An aluminium pole on a painting robot ends in an open tube, 44.45 mm outside and 40.45 mm inside, cut square. The end needs closing so that overspray and wash water stay out, and so that an air hose drawn across the top is not cut by the tube's edge. The closure sees no load beyond that rubbing hose and is never opened in service. It is in plain view at shoulder height, so its top must have no sharp corner. Nothing above or around it limits its size. Production is 20 a year, one for each robot.

To close the tube and cover its edge, the cap needs a plug and a head. Both come from one turning in 6061-T6 bar, which at this number needs no mould.

The plug is 40.25 mm in diameter, so it has 0.1 mm all round in the tube, about right for adhesive. Its 12 mm of length keeps the cap straight while that sets, and a 1 mm chamfer starts it into the bore.

The head is 46.45 mm across and overhangs the tube by 1 mm, so the hose meets the head before it meets the sawn edge. It is 6 mm thick, and a 2 mm radius round its top removes the corner that a hose or a hand would find. The cap is painted, and glue holds it without a screw.

The part in build123d (millimetres):

```python
"""Mast cap."""

from build123d import *

MAST_D = 44.45
MAST_WALL = 2


def outline(points, plane=Plane.XY):
    """A closed outline. A third number rounds that corner, or chamfers it if negative."""
    with BuildSketch(plane) as sketch:
        with BuildLine():
            Polyline([p[:2] for p in points], close=True)
        make_face()
        for x, y, *edge in points:
            if edge and edge[0]:
                corner = sketch.vertices().sort_by_distance((x, y, 0))[0]
                fillet(corner, edge[0]) if edge[0] > 0 else chamfer(corner, -edge[0])
    return sketch.sketch


def section(points):
    """The half section (radius, z) of a round piece."""
    return outline(points, Plane.XZ)


def mast_cap_section():
    r = MAST_D / 2 - MAST_WALL - 0.1
    return [(0, -12), (r, -12, -1), (r, 0), (MAST_D / 2 + 1, 0), (MAST_D / 2 + 1, 6, 2), (0, 6)]


with BuildPart() as cap:
    revolve(section(mast_cap_section()), Axis.Z)

result = cap.part
```
